- Last length of a pipe conduit that protects a lamp's cable along the front of a dredging robot. One per robot, 40 a year.
- Datum: the open face of a G3/4 threaded socket, into which it screws 13 mm deep.
- The cable, 6 mm thick, arrives through the socket. It must leave forward to a lamp whose axis is 136 mm from the datum, through a rubber sleeve of 14 mm outside diameter.
- A 3 mm steel stay, 56 mm from the datum, is welded to it from below.
- The far end takes a standard push-in plug for 3/4 inch pipe, and must lie within 240 mm of the datum.
- The conduit floods. It gets knocks from stones and slings, but carries no working load.

Standard 3/4 inch pipe in 304 suits the socket, the plug and the welded stay at once, so there is nothing to form: saw it, thread it, drill it. It is 26.9 mm across with a 2.6 mm wall, stout enough for knocks, and its 21.7 mm bore takes the 6 mm cable easily.

Only the socket end is threaded, for 16 mm, of which 13 mm engages. The other end stays plain for the push-in plug.

The cable's exit is a 14 mm hole through the front wall, 147 mm from the threaded end. That puts it 134 mm from the socket's face, practically behind the lamp. The pipe runs on 54 mm past the hole, to 201 mm in all. With the plug out, a fitter can reach in from that end and guide the cable through. A jig sets the hole's distance from the end.

CAD program (FreeCAD, mm):

```python
"""End rail. Its threaded end lies on z = 0, so that the socket's open face, the brief's datum, is at z = 13; +X points forward."""

import FreeCAD as App
import Part
from FreeCAD import Vector

G3_4 = (26.44, 1.814)
RAIL_D, RAIL_WALL = 26.9, 2.6
RAIL_ENDS, RAIL_SOCKET_Y = (-165, 352), 145
LAMP_Y = 300

RAIL_PIPES = {"end": RAIL_ENDS[1] - RAIL_SOCKET_Y - 6}
PIPE_THREAD = 16


def pipe(d, wall, length, thread, ends, holes=()):
    """From z = 0; ends: which of them are threaded; holes: (z, diameter) through the wall on +X."""
    bottom, top = PIPE_THREAD * ends[0], length - PIPE_THREAD * ends[1]
    tube = Part.makeCylinder(d / 2, top - bottom, Vector(0, 0, bottom))
    if ends[0]:
        tube = tube.fuse(Part.makeCylinder(thread[0] / 2, PIPE_THREAD))
    if ends[1]:
        tube = tube.fuse(Part.makeCylinder(thread[0] / 2, PIPE_THREAD, Vector(0, 0, top)))
    tube = tube.cut(Part.makeCylinder(d / 2 - wall, length))
    for z, hole in holes:
        tube = tube.cut(Part.makeCylinder(hole / 2, d, Vector(0, 0, z), Vector(1, 0, 0)))
    return tube.removeSplitter()


LAMP_HOLE = (LAMP_Y - 2 - (RAIL_ENDS[1] - RAIL_PIPES["end"]), 14)

result = pipe(RAIL_D, RAIL_WALL, RAIL_PIPES["end"], G3_4, (True, False), [LAMP_HOLE])
Part.show(result)
```
